The front of a sheet-steel control box is open for service, and this piece closes it, flush with the end walls. The opening is 207.6 mm long between those walls and runs from the floor sheet's top at 1.2 mm to the shell's lip at 207 mm, heights counted from the box's underside. Each end wall has two 4 mm holes, 24 mm behind the front, at heights of 102 and 198 mm, for M3 screws put in from outside. On one end wall, 4.2 mm standoffs for a circuit board project inwards 12 mm behind the front, at 142 and 189 mm. The other end wall can be shifted 0.8 mm either way before its own screws are tightened. There is mains inside, so the piece needs its own earth point. All faces are painted, except that the inner face is masked around the earth point, so that the earth terminal lies on bare metal; 200 a year.

The screws come through the end walls, so the cover needs something to screw into behind them. It is one DC01 blank, 1.2 mm thick, cut by laser and folded at both ends.

A flange deep enough for screws at 24 mm would hit the board's standoffs at 12 mm. The flange is therefore only 8.5 mm deep, and two tabs, 12 mm wide, reach back 31 mm at the screw heights. The upper tab passes the nearest standoff by 0.9 mm. Each tab has a 4.2 mm hole for a pressed-in M3 nut, so the screws never cut into thin sheet.

The cover is 207.1 mm long, which leaves 0.25 mm for paint at each end, and it stands 0.8 mm clear of floor and lip. The two folds can put the length out by more than that play, so the end wall that shifts is set against the cover. A 3 mm hole takes the earth stud; the sheet around it is masked on the inside, because paint under the terminal would insulate the cover from earth.

CAD program (CadQuery, mm):

```python
"""Box cover."""

import cadquery as cq

M3 = 3
SHEET, BEND_R = 1.2, 1.2  # thickness and inner bend radius
BOX_L = 210
BOX_H = 260
BOX_SLOPE = 45
BOX_LIP = 8
COVER_Z0, COVER_Z1, COVER_FLANGE, COVER_TAB, COVER_TAB_W = 2, BOX_H - BOX_SLOPE - BOX_LIP - 0.8, 8.5, 31, 12
COVER_PLAY = 0.25
COVER_STUD = (60, 80)
COVER_SCREWS = [(24, 102), (24, 198)]
PRESS_HOLE = 4.2  # M3 clinch nuts and standoffs

length = BOX_L - 2 * (SHEET + COVER_PLAY)

# bent sheet, open at the back, top and bottom
cover = (
    cq.Workplane("XY", origin=(0, BOX_L / 2, COVER_Z0))
    .rect(COVER_TAB, length, centered=(False, True))
    .extrude(COVER_Z1 - COVER_Z0)
    .edges("|Z and <X")
    .fillet(BEND_R + SHEET)
    .faces(">X or <Z or >Z")
    .shell(-SHEET)
)

# side outline of the flanges and their screw tabs
tabs = (
    cq.Workplane("XZ")
    .pushPoints([(COVER_TAB / 2, z) for _, z in COVER_SCREWS])
    .rect(COVER_TAB, COVER_TAB_W)
    .extrude(-BOX_L)
)
side = (
    cq.Workplane("XZ")
    .rect(COVER_FLANGE, BOX_H, centered=False)
    .extrude(-BOX_L)
    .union(tabs)
)
press_holes = cq.Workplane("XZ").pushPoints(COVER_SCREWS).circle(PRESS_HOLE / 2).extrude(-BOX_L)
stud_hole = cq.Workplane("YZ").center(*COVER_STUD).circle(M3 / 2).extrude(SHEET)

result = cover.intersect(side).cut(press_holes).cut(stud_hole)
```
